- Product: a spraying quadcopter, two of whose rotors turn clockwise seen from above. Each has two of these folding blades; 4,800 a year.
- Pivot: parallel to the rotor's axis and 45 mm from it. The blade turns on a steel bush of 11.8 mm, between two flat washers 36 mm across and 18 mm apart, and swings through most of a circle to fold.
- Duty: 118 N of lift a blade in hover near 1,730 rpm, 200 N at 2,400 rpm.
- Reach: at most 700 mm from the pivot, because of the next rotor.
- It must not flutter up to full speed, and all copies must balance without added weights.
- Sun, pesticide mist, 45 °C. The maker can't laminate carbon.

Copies that must match, at this number and without laminating, point to a one-piece moulding in PA6-GF30. It reaches 666 mm from the pivot, with a chord of 90 mm inboard and pitch falling from 19 to 9.5 degrees.

At 2,400 rpm a blade of about 0.236 kg pulls some 4.3 kN. The neck therefore leaves the 18 mm eye as an oval nearly as deep, and turns into the aerofoil by 100 mm. Solid, it would sink and cool slowly in the mould. Four slots from above leave five ribs on a 4 mm floor, on the side that lift stretches. The eye is cored from both faces.

Against flutter the sections stay full at mid-span, about 6 mm, turn nose-heavy further out, and thin to 1.1 mm at the swept tip. I estimate flutter from about 2,900 rpm; a whirl test must confirm it.

The part in CadQuery (millimetres):

```python
"""Clockwise blade."""

import math
import cadquery as cq

BUSH_D = 12
ROOT_R = 19
ROOT_T = 18
BLADE_ROWS = [  # span from the pivot, leading edge ahead of it, chord, height of the leading edge, pitch angle, thickness, the power by which the tail thins
    (0, 17, 34, 0, 0, 17.5, 0.45), (35, 16.5, 37, 1, 5, 15, 0.82), (62, 21, 53, 4, 14, 9, 1.1), (100, 29, 87, 9, 19, 6.1, 1.5), (150, 33, 90, 11, 18.5, 6.3, 2.1),
    (230, 33, 83, 10, 16.5, 5.9, 1.5), (330, 31, 72, 6, 14.5, 5.9, 0.8), (440, 27, 59, 0, 13, 6.1, 1.2), (540, 20, 46, -10, 11.5, 5.6, 3),
    (610, 10, 33, -20, 10.5, 2.5, 3), (648, -2, 20, -28, 9.5, 1.4, 3), (666, -14, 8, -33, 9.5, 1.1, 3)]  # full at mid-span and nose-heavy toward the tip, which balances it against flutter
NOSE_POWER, TAIL_T = 0.45, 0.6  # a thick nose and a thin tail
NECK_SPAN = 100  # the neck leaves the eye as an oval nearly as deep, and turns into the aerofoil over this length
ROOT_WALL_T, ROOT_WEB, ROOT_LAND, LAND_LOW, LAND_W = 3.8, 4, 3, 0.6, 8  # the eye is cored from both faces; the gate lies on the land
NECK_FLUTES, FLUTE_W, FLUTE_FLOOR = [((8.5, 10), (88, 13)), ((10, 3.5), (90, 5)), ((10, -3.5), (86, -3)), ((8.5, -10), (78, -11))], 2.8, 4  # narrow slots from above, which leave five deep ribs on a floor


def sin(degrees):
    return math.sin(math.radians(degrees))


def cos(degrees):
    return math.cos(math.radians(degrees))


def turned(outline):
    """A piece of revolution about Z, from its (radius, z) outline."""
    return cq.Workplane("XZ").polyline(outline).close().revolve(360, (0, 0, 0), (0, 1, 0))


def faired(rows):
    """The rows, and between each two another on a fair curve through them; the first column is the span."""
    slopes = [[(q - p) / (b[0] - a[0]) for p, q in zip(a, b)] for a, b in zip(rows[:1] + rows, rows[1:] + rows[-1:]) if a is not b]
    slopes = [[(q - p) / (b[0] - a[0]) for p, q in zip(a, b)] for a, b in zip(rows[:1] + rows, rows[1:] + rows[-1:])]
    between = [[(p + q) / 2 + (b[0] - a[0]) * (m - n) / 8 for p, q, m, n in zip(a, b, sa, sb)] for a, b, sa, sb in zip(rows, rows[1:], slopes, slopes[1:])]
    return sorted(map(tuple, rows + between))


STATIONS = faired(BLADE_ROWS)


def blade_point(row, along, side=0):
    """A point of a blade section, a fraction along its chord: on the camber line, or on the upper (1) or lower (-1) face."""
    span, lead, chord, high, pitch, thick, tail = row
    foil = min(max(span, 0) / NECK_SPAN, 1)
    camber = 0.16 * chord * along * (1 - along) * foil
    crest = NOSE_POWER / (NOSE_POWER + tail)
    half = (thick * (along / crest) ** NOSE_POWER * ((1 - along) / (1 - crest)) ** tail + TAIL_T * along) / 2 if side else 0
    back, up = along * chord, camber + side * half
    return cq.Vector(span, lead - back * cos(pitch) - up * sin(pitch), high - back * sin(pitch) + up * cos(pitch))


def blade_section(row):
    steps = [1, 0.8, 0.6, 0.4, 0.22, 0.09, 0.02]
    points = [blade_point(row, s, 1) for s in steps] + [blade_point(row, 0)] + [blade_point(row, s, -1) for s in steps[::-1]]
    spans = [s ** NOSE_POWER for s in steps]
    face = cq.Edge.makeSpline(points, parameters=[1 - s for s in spans] + [1] + [1 + s for s in spans[::-1]])
    return cq.Wire.assembleEdges([face, cq.Edge.makeLine(points[-1], points[0])])


def blade_skin():
    return cq.Workplane(obj=cq.Solid.makeLoft([blade_section(row) for row in STATIONS]))


def root_pockets(side):
    """Four in each face of a blade's eye, beside and behind the bush; toward the tip, the neck's ribs run through."""
    sections = []
    for z, draft in ((ROOT_T / 2, 0.12), (ROOT_WEB / 2, 0)):
        outer, inner = ROOT_R - ROOT_WALL_T + draft, BUSH_D / 2 + ROOT_WALL_T - draft
        a, b = (30 - math.degrees(math.asin((1.2 - draft) / r)) for r in (outer, inner))
        section = (
            cq.Workplane("XY", origin=(0, 0, side * z))
            .moveTo(inner * cos(b), -inner * sin(b))
            .lineTo(outer * cos(a), -outer * sin(a))
            .threePointArc((outer, 0), (outer * cos(a), outer * sin(a)))
            .lineTo(inner * cos(b), inner * sin(b))
            .threePointArc((inner, 0), (inner * cos(b), -inner * sin(b)))
            .close()
            .val()
        )
        sections.append(section.fillet2D(2, section.Vertices()))
    pocket = cq.Solid.makeLoft(sections, True)
    return cq.Workplane("XY").newObject([pocket.rotate(cq.Vector(0, 0, 0), cq.Vector(0, 0, 1), angle) for angle in (90, 150, 210, 270)])


def neck_flutes():
    flutes = cq.Workplane("XY", origin=(0, 0, ROOT_T / 2 + 1))
    for (x0, y0), (x1, y1) in NECK_FLUTES:
        length, angle = math.hypot(x1 - x0, y1 - y0), math.degrees(math.atan2(y1 - y0, x1 - x0))
        flutes = flutes.moveTo((x0 + x1) / 2, (y0 + y1) / 2).slot2D(length + FLUTE_W, FLUTE_W, angle)
    eye = cq.Workplane("XY").circle(ROOT_R - ROOT_WALL_T).extrude(ROOT_T / 2, both=True)
    return flutes.extrude(-ROOT_T, taper=1).intersect(blade_skin().union(eye).translate((0, 0, FLUTE_FLOOR)))


def make_anticlockwise_blade():
    """One moulding, eye included."""
    half, bore = ROOT_T / 2, BUSH_D / 2
    land = cq.Workplane("XY", origin=(-ROOT_R - 0.2, 0, -LAND_LOW)).box(2, LAND_W, ROOT_LAND, centered=(False, True, False))
    return (
        blade_skin()
        .union(turned([(0, -half), (ROOT_R - 0.2, -half), (ROOT_R, 0), (ROOT_R - 0.2, half), (0, half)]))
        .union(land)
        .cut(root_pockets(1))
        .cut(root_pockets(-1))
        .cut(neck_flutes())
        .cut(turned([(0, -half), (bore + 0.09, -half), (bore, 0), (bore + 0.09, half), (0, half)]))
    )


result = make_anticlockwise_blade().mirror("XZ")
```
